We need the stationary ring of a sealed ball bearing that swivels in its housing. Axial positions are from the ball plane.

- Balls: nine of 7.94 mm on a 39 mm pitch circle, radial play 0.02 mm. The heaviest-loaded ball presses with 3.9 kN.
- Housing: a spherical seat, 52 mm, centred in the ball plane, from 8 behind to 8.5 ahead. A grease groove 1.5 mm wide lies in it at 4.7 ahead. Two opposite loading slots, 23 mm wide and 58 mm across from floor to floor, cut the seat from its rear edge to 1 ahead. Grease must reach the balls.
- Stop pin: a bought 2 × 4 mm spring pin, 4 behind, tip at radius 28 mm. It stands in one of the loading slots and keeps the ring from creeping round.
- Seals, one each side: 1 mm thick, inner face at 6.1, a steel disc of 45.2 mm and a rubber rim of 46.4 mm that must snap in.
- Slingers: 44.4 mm discs, from 8.3 to 8.8 each side, turning with the shaft.
- Cage: 43.2 mm outside.

Yearly number: 200,000.

A ball load of 3.9 kN calls for hardened bearing steel, so the ring is 100Cr6, turned from tube, hardened through, ground and honed. The raceway radius is 4.13 mm, 0.52 of the ball, and 2.5 mm of steel remains between its bottom and the 52 mm sphere.

The ring is 17 mm wide. On each side a groove, 46.2 mm across and 1 mm wide, takes the seal. The 45.4 mm land outside it lets the steel disc pass, holds the rubber rim by 0.4 mm and leaves the slinger a 0.5 mm gap. The 44 mm bore forms the shoulder behind the disc.

A shallow channel at 4.7 mm faces the housing's groove, and two opposite 1.2 mm holes lead from it to the bore, clear of the raceway. The pin's blind hole stops at radius 24 mm, which leaves 1.4 mm of steel to the raceway and to the seal groove. All holes are drilled before hardening.

The part in CadQuery (millimetres):

```python
"""Outer ring."""

import math

import cadquery as cq

SPHERE_D = 52
GREASE_Z = 4.7
BALL_D = 7.94
PITCH_D = 39
RACE_R, RACE_PLAY = 4.13, 0.005  # 0.02 of radial play in all, set by sorting the balls
OUTER_W, OUTER_FACE_D, LAND_D, OUTER_BREAK = 17, 48.5, 45.4, 0.2
OUTER_BORE, SEAL_GROOVE_D, SEAL_Z, SEAL_W = 44, 46.2, 6.1, 1
FEED_D, CHANNEL_W, CHANNEL_D = 1.2, 1.5, 50  # grease holes and the channel that feeds them
PIN_D, PIN_ANGLE = 2, 107  # stands in a loading slot and keeps the outer ring from creeping round
PIN_L, PIN_Z, PIN_FLOOR = 4, -4, 24  # leaves 1.4 of steel to the raceway and to the seal groove


def radial(angle, r, z):
    """A plane at radius r and height z that faces away from the axis."""
    a = math.radians(angle)
    way = cq.Vector(math.cos(a), math.sin(a), 0)
    return cq.Plane(origin=way * r + cq.Vector(0, 0, z), xDir=(0, 0, 1), normal=way)


PIN = radial(PIN_ANGLE, PIN_FLOOR, PIN_Z)


def race_centre(side):
    """Radius at which the arc of the outer (1) or inner (-1) raceway has its centre."""
    return PITCH_D / 2 + side * (BALL_D / 2 + RACE_PLAY - RACE_R)


race_edge = math.sqrt(RACE_R**2 - (OUTER_BORE / 2 - race_centre(1)) ** 2)
upper = [
    (OUTER_BORE / 2, race_edge),
    (OUTER_BORE / 2, SEAL_Z),
    (SEAL_GROOVE_D / 2, SEAL_Z),
    (SEAL_GROOVE_D / 2, SEAL_Z + SEAL_W),
    (LAND_D / 2, SEAL_Z + SEAL_W),
    (LAND_D / 2, OUTER_W / 2 - OUTER_BREAK),
    (LAND_D / 2 + OUTER_BREAK, OUTER_W / 2),
    (OUTER_FACE_D / 2, OUTER_W / 2),
]
lower = [(r, -z) for r, z in reversed(upper)]
tip = ((OUTER_FACE_D + OUTER_W) / 2, 0)  # outer chamfers

ring = (
    cq.Workplane("XZ")
    .polyline([*upper, tip, *lower])
    .threePointArc((race_centre(1) + RACE_R, 0), upper[0])
    .close()
    .revolve(360, (0, 0), (0, 1))
    .intersect(cq.Workplane("XY").sphere(SPHERE_D / 2))
)

channel = (
    cq.Workplane("XY", origin=(0, 0, GREASE_Z - CHANNEL_W / 2))
    .circle(CHANNEL_D / 2 + CHANNEL_W)
    .circle(CHANNEL_D / 2)
    .extrude(CHANNEL_W)
)
feed = cq.Workplane(radial(0, 0, GREASE_Z)).circle(FEED_D / 2).extrude(SPHERE_D / 2, both=True)
pin_hole = cq.Workplane(PIN).circle(PIN_D / 2).extrude(PIN_L)

result = ring.cut(channel).cut(feed).cut(pin_hole)
```
